In a powered prosthetic wrist, this gear turns a hollow spindle through a bought tolerance ring (13.5 x 15 x 5 mm) that slips at 2.2 Nm. Measured back from the spindle's shoulder, the spindle is 14.97 mm in diameter for 0.6 mm and 13.5 mm beyond, the ring sits from 0.6 to 5.6 mm, and a fixed plate stands at 6.5 mm; the motor's 4 mm shaft lies 14.5 mm from the axis, gives 0.65 Nm and carries a pinion that will be cut to suit, in a pocket 11 mm across. The spindle needs 1.5 Nm, the bore around the gear is 26 mm, and 250 gears are wanted each year.

The torque needs a ratio of at least 2.3. With module 0.5, 41 teeth against 17 give 2.41 and exactly the 14.5 mm centre distance. The tip circle is 21.5 mm, well inside the bore.

When the ring slips, the teeth carry 2.2 Nm / 10.25 mm = 215 N. On a 5.5 mm face that is roughly 200 MPa at the root, which suits quenched and tempered 42CrMo4.

The tolerance ring is springy and would let the gear run out of true. So the gear centres on two plain lands of the spindle: its 15 mm bore on the front one, and a 13.53 mm step at the back. Between them the ring only transmits torque. A 2.1 mm rim remains under the teeth.

The 17 mm hub at the back is smaller than the tooth roots, so the hob runs out freely. Total length is 6.3 mm, which leaves 0.2 mm to the plate. It is turned and bored first, then hobbed on its bore.

The model, in build123d:

```python
"""Rotator wheel. Centred on two lands of the spindle, which it drives only through the tolerance ring: a twist on the hand of over 2.2 Nm slips there and spares the gear motor.
The spindle's shoulder lies at z = -47, and back is toward -z."""

import math
from build123d import *

Z = Vector(0, 0, 1)
CUT = Mode.SUBTRACT
RUN = 0.03
HOUSING_BACK = -53.5
SPUR_MODULE = 0.5
WHEEL_TEETH = 41
SPUR_FROM = -52.5
SPUR_WIDE = 5.5
CLUTCH = (13.5, 15, 5)
WHEEL_HUB = 17


def polar(r, angle, centre=(0, 0)):
    x, y, *_ = centre
    return x + r * math.cos(math.radians(angle)), y + r * math.sin(math.radians(angle))


def point(frame, *p):
    return (frame * Pos(*p)).position


def heading(frame, v):
    return point(frame, v) - frame.position


def spin(line, at=Location(), mode=Mode.ADD):
    """Revolves a closed line of (radius, z)."""
    face = Face(Wire.make_polygon([(r, 0, z) for r, z in line]))
    revolve(at * face, Axis(at.position, heading(at, Z)), mode=mode)


def rod(d, start, end, at=Location(), mode=Mode.ADD):
    add(at * Solid.make_cylinder(d / 2, end - start, Plane.XY.offset(start)), mode=mode)


BACKLASH = 0.06


def tooth_face(module, teeth, helix, z, span=None, shift=0.0, tip=None):
    """Involute teeth of 20 degrees at that height, a tooth on x at z = 0. span: only the teeth between these two angles; shift: how far the hob stands off."""
    slant = math.cos(math.radians(helix))
    pitch, pressure = module * teeth / slant / 2, math.atan(math.tan(math.radians(20)) / slant)
    base, root, tip = pitch * math.cos(pressure), pitch - 1.25 * module + shift, tip or pitch + module
    involute = lambda angle: math.tan(angle) - angle
    thick = math.pi / 2 / teeth + (shift * math.tan(pressure) - BACKLASH / 2) / pitch
    half = lambda r: math.degrees(thick + involute(pressure) - involute(math.acos(min(base / r, 1))))
    low, step, edges = base if base > root + 0.05 else root, 360 / teeth, []
    flank = (low, (low + tip) / 2, tip)
    first, last = span or (-step / 2, 360 - step / 2)
    for at in (first + step * (k + 0.5) for k in range(round((last - first) / step))):
        edges.append(Edge.make_three_point_arc(*(polar(tip, at + k * half(tip)) for k in (-1, 0, 1))))
        for side in (-1, 1):
            edges.append(Edge.make_three_point_arc(*(polar(r, at + side * half(r)) for r in flank)))
            edges.append(Edge.make_line(polar(root, at + side * half(low)), polar(root, at + side * step / 2)))
            if low > root:
                edges.append(Edge.make_line(polar(root, at + side * half(low)), polar(low, at + side * half(low))))
    if span:
        edges += [Edge.make_line((0, 0), polar(root, angle)) for angle in span]
    return Pos(0, 0, z) * Rot(0, 0, twist(module, teeth, helix, z)) * Face(Wire.combine(edges)[0])


def twist(module, teeth, helix, along):
    return math.degrees(2 * along * math.sin(math.radians(helix)) / module / teeth)


def gear(module, teeth, wide, helix=0):
    face = tooth_face(module, teeth, helix, -wide / 2)
    return Solid.extrude_linear_with_rotation(face, (0, 0, -wide / 2), (0, 0, wide), twist(module, teeth, helix, wide)) if helix else Solid.extrude(face, Z * wide)


SPUR_TO, WHEEL_BACK = SPUR_FROM + SPUR_WIDE, HOUSING_BACK + 0.2
CLUTCH_FROM = WHEEL_BACK + 0.6
WHEEL_BORE_LINE = [(CLUTCH[1] / 2 + 0.2, SPUR_TO), (CLUTCH[1] / 2, SPUR_TO - 0.2), (CLUTCH[1] / 2, CLUTCH_FROM), ((CLUTCH[0] + RUN) / 2, CLUTCH_FROM), ((CLUTCH[0] + RUN) / 2, WHEEL_BACK)]

with BuildPart() as piece:
    add(Pos(0, 0, SPUR_FROM + SPUR_WIDE / 2) * gear(SPUR_MODULE, WHEEL_TEETH, SPUR_WIDE))
    rod(WHEEL_HUB, WHEEL_BACK, SPUR_FROM)
    spin([(0, SPUR_TO), *WHEEL_BORE_LINE, (0, WHEEL_BACK)], mode=CUT)

result = piece.part
```
